Each end of a gripper's vacuum chamber needs a closure that also takes a screw-in fitting: a vacuum switch at one end, a blanking plug at the other.

The chamber's end face is 130 × 70 mm with 4 mm corners. Its hollow is about 122 × 62 mm, less 13 mm cut off slantwise at each corner, where solid metal takes the screws. Four M5 threads, 12 mm deep, sit at ±59 and ±29 mm from the centre, and a 1 mm gasket lies between. Both fittings have an M8 × 0.75 stud, 8 mm long, which seals on the outer face. The switch must feel the pressure in the chamber.

Inside there is 0.6 bar of vacuum. The gripper works among ingots and people, so nothing may catch on it and edges mustn't cut. We need 1,000 a year.

Vacuum presses on the plate with at most 0.06 × 122 × 62 = 454 N, which is little. The fitting's thread sets the thickness: an 8 mm stud needs at least that much metal, so I take 10 mm plate of 6061.

The outline is laser cut to the chamber's own 130 × 70 mm. The M8 × 0.75 thread goes right through the centre, so the switch is open to the chamber. The same piece takes the plug at the other end.

The four screw holes have counterbores 9 mm wide and 7 mm deep, which sink the M5 heads, 5 mm high, 2 mm under the face. That leaves 3 mm of metal under each head. The screws are M5 × 12, which reach 12 - 3 - 1 = 8 mm into the chamber's threads.

A 3.5 mm chamfer runs round the outer edge, so the cover slides off an ingot. The counterbores cut into it near the corners, and that sets their depth: heads level with the face would stand up to 1.8 mm out of the chamfer and catch on an ingot or a sleeve. Sunk by 2 mm, they stay 0.2 mm below it. Tumbling breaks the remaining edges before the plate is anodised.

CAD program (CadQuery, mm):

```python
"""End cover."""

import cadquery as cq


class BODY:
    """Sizes of the vacuum chamber's end face."""

    wide = 130
    high = 70
    corner = 12


CLEARANCE = {2: 2.4, 3: 3.4, 4: 4.5, 5: 5.5, 6: 6.6, 8: 9, 12: 13.5}
COVER_THICK = 10
COVER_EDGE = 3.5
COVER_SUNK = 7  # keeps the M5 heads below the edge's chamfer


def make_end_cover():
    return (
        cq.Workplane("XY")
        .rect(BODY.wide, BODY.high)
        .extrude(COVER_THICK)
        .edges("|Z")
        .fillet(4)
        .faces(">Z")
        .edges()
        .chamfer(COVER_EDGE)
        .faces(">Z")
        .workplane(origin=(0, 0, COVER_THICK))
        .rarray(BODY.wide - BODY.corner, BODY.high - BODY.corner, 2, 2)
        .cboreHole(CLEARANCE[5], 9, COVER_SUNK)
        .faces(">Z")
        .workplane(origin=(0, 0, COVER_THICK))
        .hole(8)
    )


result = make_end_cover()
```
